Machine builders bolt their grippers to this part, at the end of a robot's wrist.

- Tool side: ISO 9409-1-80-6-M8, that is, a 100 mm spigot, a 50 mm bore, six M8 threads on 80 mm, and an 8 mm dowel hole at a radius of 40 mm.
- Robot side: the output of a reducer, 100 mm across, with twelve M5 threads on 66 mm and a hole for a 4 mm locating pin at a radius of 43 mm, midway between two of these threads and opposite the tool side's dowel hole. A grease plug in its centre must stay within reach.
- The reducer's fixed case, 112 mm across, begins 4 mm behind the output's face and must not be touched.
- The tool face may stand at most 20 mm ahead of the output's face.
- Peak torque 450 N·m about the axis and 600 N·m of tilting.
- Tools are changed often; bare fits must not rust.
- 1,000 a year.

Threads that see many tool changes call for steel, and all main forms are round: C45, turned, then drilled, tapped and reamed. Yellow zinc protects it without thick paint on the fits.

The tool face stands 13 mm ahead of the output. A recess 3 mm deep slips over the 100 mm output and centres the flange, and its rim stops 1 mm short of the fixed case. The rim is 110 mm across, behind the 100 mm spigot.

Two screw rings must share the face. The M5 heads sink into 10 mm counterbores, 6 mm deep, 15° to either side of each M8 thread; 2.8 mm of steel remains between them, and 3 mm to the bore. At 450 N·m each M5 screw's share is 450 / 0.033 / 12 = 1.1 kN, which friction carries if they are 12.9 and fully tightened.

The M8 threads run through the 13 mm plate. The 50 mm bore leaves the grease plug open.

The model, in build123d:

```python
"""Tool flange. z runs toward the tool from the point where the wrist's axes cross: the output's face is at z = 162, the tool face at z = 175."""

import math
from typing import NamedTuple
from build123d import *

DRILL_POINT = 140


class Side(NamedTuple):
    """A side from which a link is seen. A level is a coordinate along its axis; u and v are the other two, in the order x, y, z."""
    index: int
    sign: int
    frame: Location = Location()

    def at(self, level, u=0, v=0):
        point = [u, v]
        point.insert(self.index, level)
        return (self.frame * Pos(*point)).position

    @property
    def way(self):
        return self.at(self.sign) - self.at(0)

    @property
    def back(self):
        return self._replace(sign=-self.sign)

    def axis(self, u=0, v=0):
        return Axis(self.at(0, u, v), self.way)

    def plane(self, level, u=0, v=0, spin=0):
        return Plane(self.at(level, u, v), self.at(0, *polar(1, spin)) - self.at(0), self.way)

    def place(self, level, u=0, v=0, spin=0):
        return self.plane(level, u, v, spin).location


class Facing(NamedTuple):
    """A face milled flat at a level, within an outline and through a height; the island inside it is left alone."""
    name: str
    side: Side
    level: float
    outline: list
    island: list = ()
    height: float = 9


class Seat(NamedTuple):
    """A round recess from its mouth to its floor. A fit has a lead-in; a spigot of the given diameter is left standing."""
    name: str
    side: Side
    d: float
    mouth: float
    floor: float
    at: tuple = (0, 0)
    fit: bool = False
    spigot: float = 0


class Holes(NamedTuple):
    """Like holes: drill, flat (counterbores and spot faces), ream or tap. finish: how deep the reamer or tap goes; point: the drill's angle."""
    name: str
    side: Side
    kind: str
    d: float
    mouth: float
    depth: float
    spots: list
    finish: float = 0
    point: float = DRILL_POINT


class BackFaces(NamedTuple):
    """Spot faces on the far side of a flange, cut from its rim by a T-slot cutter."""
    name: str
    side: Side
    d: float
    level: float
    width: float
    spots: list


class Groove(NamedTuple):
    """A snap ring's groove in a bore on the axis, from a level outward."""
    name: str
    side: Side
    d: float
    level: float
    width: float


class Screws(NamedTuple):
    """ISO 4762 screws with their heads toward a side: they bear at the level seat, and their thread starts at the level joint."""
    size: int
    length: int
    side: Side
    seat: float
    joint: float
    spots: list

    def about(self, u, v):
        return self._replace(spots=moved(self.spots, u, v))

    def places(self):
        return [self.side.place(self.seat, *spot) for spot in self.spots]

    def clear(self, name, from_back=False):
        side, mouth = (self.side.back, self.joint) if from_back else (self.side, self.seat)
        return Holes(name, side, "drill", CLEARANCE[self.size], mouth, abs(self.seat - self.joint) + BREAK_OUT, self.spots)

    def sunk(self, name, mouth):
        return Holes(name, self.side, "flat", COUNTERBORE[self.size], mouth, abs(mouth - self.seat), self.spots)

    def tapped(self, name, through=0, spare=2):
        """spare: pitches of thread beyond the screw's tip, and of drilled hole beyond the thread."""
        thread = math.ceil((through or self.length - abs(self.seat - self.joint)) + spare * PITCH[self.size])
        return Holes(name, self.side, "tap", self.size, self.joint, math.ceil(thread + spare * PITCH[self.size]), self.spots, thread)

    def threads(self):
        end = self.joint - self.side.sign * self.tapped("").finish
        return [thread(self.size, self.side.at(self.joint, *spot), self.side.at(end, *spot)) for spot in self.spots]


class Dowel(NamedTuple):
    """A diamond pin that clocks a screwed joint about its pilot. It is pressed half-way into a face at the level joint, and stands out toward a side."""
    d: float
    length: float
    side: Side
    joint: float
    spot: tuple

    def place(self):
        outward = self.side.at(0, *self.spot)
        return Plane(self.side.at(self.joint - self.side.sign * self.length / 2, *self.spot), outward, self.side.way).location

    def tight(self, u=0, v=0):
        return Holes("dowel hole", self.side, "ream", self.d, self.joint, self.length / 2 + 1, moved([self.spot], u, v), self.length / 2)

    def loose(self):
        return Holes("dowel hole", self.side.back, "ream", self.d + DOWEL_PLAY, self.joint, self.length / 2 + 2, [self.spot], self.length / 2 + 1)


class Round(NamedTuple):
    """A turned piece: corners (diameter, z) of its outside and of its bore, with z rising."""
    outside: list
    inside: list = ()


class Gear(NamedTuple):
    module: float
    teeth: int

    @property
    def r(self):
        return self.module * self.teeth / 2

    @property
    def tip(self):
        return self.module * (self.teeth + 2)


class Reducer(NamedTuple):
    """A cycloidal reducer with its output face at a level, toward a side. lip, flange, carrier, length and gears are depths from that face.
    grease_way: diameter and place of a way through its carrier."""
    side: Side
    face: float
    output_d: float
    body_d: float
    flange_d: float
    pilot_d: float
    bore: float
    lip: float
    flange: tuple
    carrier: float
    length: float
    pins: int = 0
    sun: Gear = None
    planet: Gear = None
    gears: tuple = ()
    grease_way: tuple = ()

    def level(self, depth):
        return self.face - self.side.sign * depth

    @property
    def seat(self):
        return self.level(self.flange[1])

    @property
    def ratio(self):
        return 1 + self.pins * self.planet.teeth / self.sun.teeth

    def screws(self, size, length, spots):
        return Screws(size, length, self.side, self.level(self.flange[0]), self.seat, spots)


def polar(r, angle):
    return r * math.cos(math.radians(angle)), r * math.sin(math.radians(angle))


def ring(circle, count, first=0):
    return [polar(circle / 2, first + 360 * k / count) for k in range(count)]


def moved(points, u, v):
    return [(p[0] + u, p[1] + v, *p[2:]) for p in points]


def steps(start, *lands):
    """Corners of a stepped shaft or bore from z = start; each land is (diameter, z of its end)."""
    ends = [start] + [z for _, z in lands]
    return [corner for (d, z), before in zip(lands, ends) for corner in ((d, before), (d, z))]


def thread(d, start, end, male=False, pitch=None):
    return {"male": male, "d": d, "pitch": pitch or PITCH[d], "from": list(start), "to": list(end)}


FRONT = Side(0, 1)
REAR = Side(0, -1)
RIGHT = Side(1, -1)
TOP = Side(2, 1)
UNDER = Side(2, -1)
FLANGE_REACH = 175
STOCK = 3
LEAD_IN = 0.5
BREAK_OUT = 2
DOWEL_PLAY = 0.05
PITCH = {3: 0.5, 4: 0.7, 5: 0.8, 6: 1, 8: 1.25, 10: 1.5, 12: 1.75, 16: 2, 17: 1, 20: 1.5, 23: 1, 25: 1.5, 40: 1.5}
CLEARANCE = {3: 3.4, 4: 4.5, 5: 5.5, 6: 6.6, 8: 9, 10: 11, 12: 13.5, 16: 17.5, 20: 22}
COUNTERBORE = {5: 10, 6: 11, 8: 15, 10: 18, 12: 20, 16: 26, 20: 40}
B_REDUCER = Reducer(RIGHT, -96, 100, 112, 133, 84, 17, lip=4, flange=(28, 40), carrier=34, length=52, grease_way=(8, (0, 0)))
T_REDUCER = B_REDUCER._replace(side=FRONT, face=162)
SIDE_DOWEL = (4, 10)
FLANGE_SCREWS = Screws(5, 16, FRONT, 169, T_REDUCER.face, ring(66, 12, 15))
T_CARRIER_DOWEL = Dowel(*SIDE_DOWEL, REAR, T_REDUCER.face, (0, -43))
TOOL_FLANGE = Round(steps(159, (110, 169), (100, FLANGE_REACH)), steps(159, (T_REDUCER.output_d, T_REDUCER.face), (50, FLANGE_REACH)))  # ISO 9409-1-80-6-M8
TOOL_FLANGE_CUTS = [
    FLANGE_SCREWS._replace(side=TOP).sunk("counterbores", FLANGE_REACH), FLANGE_SCREWS._replace(side=TOP).clear("screw holes"),
    Holes("tool threads", TOP, "tap", 8, FLANGE_REACH, 19, ring(80, 6), 16),
    Holes("tool dowel hole", TOP, "ream", 8, FLANGE_REACH, 17, [polar(40, 90)], 15),
    T_CARRIER_DOWEL._replace(side=UNDER).tight(),
]


def rounded(corners):
    """A face through corners (point, radius)."""
    ends = []
    for (before, _), (point, r), (after, _) in zip(corners[-1:] + corners, corners, corners[1:] + corners):
        a, b = (before - point).normalized(), (after - point).normalized()
        half = math.radians(a.get_angle(b)) / 2
        ends.append((point + a * (r / math.tan(half)), point + (a + b).normalized() * (r / math.sin(half) - r), point + b * (r / math.tan(half))) if r else (point,))
    edges = []
    for here, following in zip(ends, ends[1:] + ends):
        edges += [Edge.make_three_point_arc(*here)] if len(here) == 3 else []
        edges += [Edge.make_line(here[-1], following[0])] if here[-1] != following[0] else []
    return Face(Wire(edges))


def outline(points, side=TOP, level=0):
    """A sketch through corners (u, v) or (u, v, radius), looking toward its side."""
    corners = [(side.at(level, *p[:2]), sum(p[2:])) for p in points]
    face = rounded(corners)
    return face if face.normal_at().dot(side.way) > 0 else rounded(corners[::-1])


def disc(d, side=TOP, level=0, at=(0, 0)):
    return Face(Wire.make_circle(d / 2, side.plane(level, *at)))


def spin(profile, side=TOP, at=(0, 0), mode=Mode.ADD):
    """Revolves corners (r, level) or (r, level, radius) about a side's axis."""
    revolve(rounded([(side.at(p[1], at[0] - p[0], at[1]), sum(p[2:])) for p in profile]), side.axis(*at), mode=mode)


def rod(d, side, start, end, spots=((0, 0),), mode=Mode.ADD, taper=0):
    side = side if (end - start) * side.sign > 0 else side.back
    extrude([disc(d, side, start, spot) for spot in spots], abs(end - start), taper=taper, mode=mode)


def hole_profile(holes):
    """Corners (r, depth) of one hole."""
    r = holes.d / 2
    drilled = {"tap": round(holes.d - PITCH.get(holes.d, 0), 1), "ream": round(holes.d) - 0.2}.get(holes.kind, holes.d) / 2
    point = 0 if holes.kind == "flat" else drilled / math.tan(math.radians(holes.point / 2))
    finished = [(r, holes.finish), (drilled, holes.finish)][:1 + (holes.finish < holes.depth)] if holes.finish else []
    return [(0, -1), (r, -1), *finished, (drilled, holes.depth), (0, holes.depth + point)]


def chips(cut):
    """What one face, seat or set of holes takes away."""
    side = cut.side
    with BuildPart(mode=Mode.PRIVATE) as waste:
        if isinstance(cut, Facing):
            face = outline(cut.outline, side, cut.level)
            extrude(face.cut(outline(cut.island, side, cut.level)) if cut.island else face, cut.height, dir=side.way)
        elif isinstance(cut, Seat):
            r, over, inner = cut.d / 2, cut.mouth + side.sign * (STOCK + 1), cut.spigot / 2
            lead = [(r, cut.mouth - side.sign * LEAD_IN), (r + LEAD_IN, cut.mouth), (r, cut.mouth)] if cut.fit else []
            spin([(inner, cut.floor), (r, cut.floor), *lead, (r, over), (inner, over)], side, cut.at)
        elif isinstance(cut, Groove):
            rod(cut.d, side, cut.level, cut.level + side.sign * cut.width)
        elif isinstance(cut, BackFaces):
            rod(cut.d, side, cut.level, cut.level - side.sign * cut.width, cut.spots)
        else:
            spin([(r, -depth) for r, depth in hole_profile(cut)])
    return [side.place(cut.mouth, *spot) * waste.solid() for spot in cut.spots] if isinstance(cut, Holes) else waste.solids()


def machine(cuts):
    """Takes faces, seats and holes out of the part that is being built."""
    if cuts:
        add([solid for cut in cuts for solid in chips(cut)], mode=Mode.SUBTRACT)


def contour(corners, outward, stock=None):
    """Points (r, z) along a turned outside (outward = 1) or bore (-1), with its square edges and mouths chamfered. stock: what stays on each ground diameter."""
    points, ends = [], [(corners[0][0] - outward * 9, corners[0][1]), *corners, (corners[-1][0] - outward * 9, corners[-1][1])]
    for before, (d, z), after in zip(ends, ends[1:], ends[2:]):
        extra = (stock or {}).get(d, 0)
        r, edge = d / 2 + outward * extra, d / 2 - outward * LEAD_IN
        if outward < 0 and corners[0][1] < z < corners[-1][1]:
            points.append((r, z))
        elif before[1] == z and after[0] == d and outward * (d - before[0]) > 5 * LEAD_IN:
            points += [(edge, z), (r, z + LEAD_IN + extra)]
        elif after[1] == z and before[0] == d and outward * (d - after[0]) > 5 * LEAD_IN:
            points += [(r, z - LEAD_IN - extra), (edge, z)]
        else:
            points.append((r, z))
    return points


def turn(blank):
    outside = contour(blank.outside, 1)
    inside = contour(blank.inside, -1) if blank.inside else [(0, outside[0][1]), (0, outside[-1][1])]
    spin(outside + inside[::-1])


def key_sketch(key, z):
    with BuildSketch(FRONT.plane(key.d / 2 - key.depth, 0, z, 90), mode=Mode.PRIVATE) as sketch:
        SlotOverall(key.length, key.width)
    return sketch.sketch


def cut_keyseats(keys):
    for key, z in keys:
        extrude(key_sketch(key, z), key.height, mode=Mode.SUBTRACT)


blank = TOOL_FLANGE
keys = ()
cuts = TOOL_FLANGE_CUTS

with BuildPart() as piece:
    turn(blank)
    cut_keyseats(keys)
    machine(cuts)

result = piece.part
```
